A sprayer's valve cabinet needs its floor, front and roof between two welded side walls, 257 mm deep and 332 mm high with inner faces 320 mm apart, and a frame above and below for a rear door with M5 screws at x = 0 and ±130, z = 13 and 319. From the middle of the lower front edge (x across, y back, z up), it stands on a plate that ends at y = 125, with M6 screws at x = −80 and 100, y = 52 and 106; the roof takes an M25 gland at (−104, 78), a hose opening 110 × 96 at (0, 175) and M5 screws at x = ±74, y = 115 and 235 for a chain anchor that loads it with some 40 N. An M12 exhaust silencer and an M12 drain plug go through the floor, release-agent mist surrounds it, and 300 a year are built.

Floor, front and roof can be one bent sheet, which leaves no seam on the wet front. I use 2 mm DC01, laser-cut with all its holes and bent to a 2 mm inside radius; after welding to the side walls it is powder-coated. At the rear, floor and roof turn into lips 22 mm high. They stiffen the open edges and give the door a flat face. The lips are bent first, while the press can still reach them. Door and anchor screw into pressed M5 nuts, in 6.4 mm holes, since 2 mm sheet is too thin for a thread. The floor's holes for silencer and drain are at y = 230 and x = ±130, well behind the plate's edge at 125, so fittings can hang below. The hose opening has 8 mm corner radii.

CAD program (CadQuery, mm):

```python
"""Cabinet shell. Floor, front and top, with a lip above and below for the door."""

import cadquery as cq

SIDES = (-1, 1)
SHEET, BEND_R = 2, 2  # all covers
CLEAR = {3: 3.4, 4: 4.5, 5: 5.5, 6: 6.6, 8: 9, 10: 11, 12: 13.5, 16: 17.5}
CLINCH = {5: (6.4, 8.7, 2), 6: (8.7, 11, 4)}  # self-clinching nuts: hole, body, height


def corners(a, b, centre=(0, 0)):
    return [(centre[0] + i * a, centre[1] + j * b) for i in SIDES for j in SIDES]


DECK_W = 324
CABINET_Y, CABINET_D, CABINET_H, CABINET_LIP = 163, 257, 332, 22
CABINET_IN = DECK_W - 2 * SHEET
RACK_AT = (10, 25)
CABINET_SCREWS = corners(90, 27, (RACK_AT[0], 79))
LIP_SCREWS = [(x, z) for x in (-130, 0, 130) for z in (13, CABINET_H - 13)]
CABINET_DRAINS, VENT_D = [(s * 130, 230) for s in SIDES], 12  # for the pilot valves' exhaust and for a drain plug
CABINET_GLAND = (-104, 78)
GLAND_D = 25
ANCHOR_MID = 338
ANCHOR_WAY = (110, 96)  # through roof, seal and base; its cut edges stand clear of the air hoses
ANCHOR_SCREWS = corners(74, 60)


def moved(spots, a, b):
    return [(p + a, q + b) for p, q in spots]


def drills(plane, spots, d):
    """Cutters one sheet thick, standing on the given workplane."""
    return plane.pushPoints(spots).circle(d / 2).extrude(SHEET)


def block(y0, y1, z0, z1):
    """Block over the full width of the cabinet."""
    return cq.Workplane("XY", origin=(0, y0, z0)).box(CABINET_IN, y1 - y0, z1 - z0, centered=(True, False, False))


FLOOR = cq.Workplane("XY")
ROOF = cq.Workplane("XY", origin=(0, 0, CABINET_H - SHEET))
LIPS = cq.Workplane("XZ", origin=(0, CABINET_D, 0))

outside = block(0, CABINET_D, 0, CABINET_H).edges("|X").fillet(BEND_R + SHEET)
inside = block(SHEET, CABINET_D - SHEET, SHEET, CABINET_H - SHEET).edges("|X").fillet(BEND_R)
doorway = block(CABINET_D - 10, CABINET_D + 10, CABINET_LIP, CABINET_H - CABINET_LIP)
anchor_way = (
    ROOF.center(0, ANCHOR_MID - CABINET_Y)
    .rect(*ANCHOR_WAY)
    .extrude(SHEET)
    .edges("|Z")
    .fillet(8)
)

result = (
    outside.cut(inside)
    .cut(doorway)
    .cut(drills(FLOOR, CABINET_SCREWS, CLEAR[6]))
    .cut(drills(FLOOR, CABINET_DRAINS, VENT_D + 0.2))
    .cut(drills(ROOF, [CABINET_GLAND], GLAND_D + 0.2))
    .cut(drills(ROOF, moved(ANCHOR_SCREWS, 0, ANCHOR_MID - CABINET_Y), CLINCH[5][0]))
    .cut(drills(LIPS, LIP_SCREWS, CLINCH[5][0]))
    .cut(anchor_way)
)
```
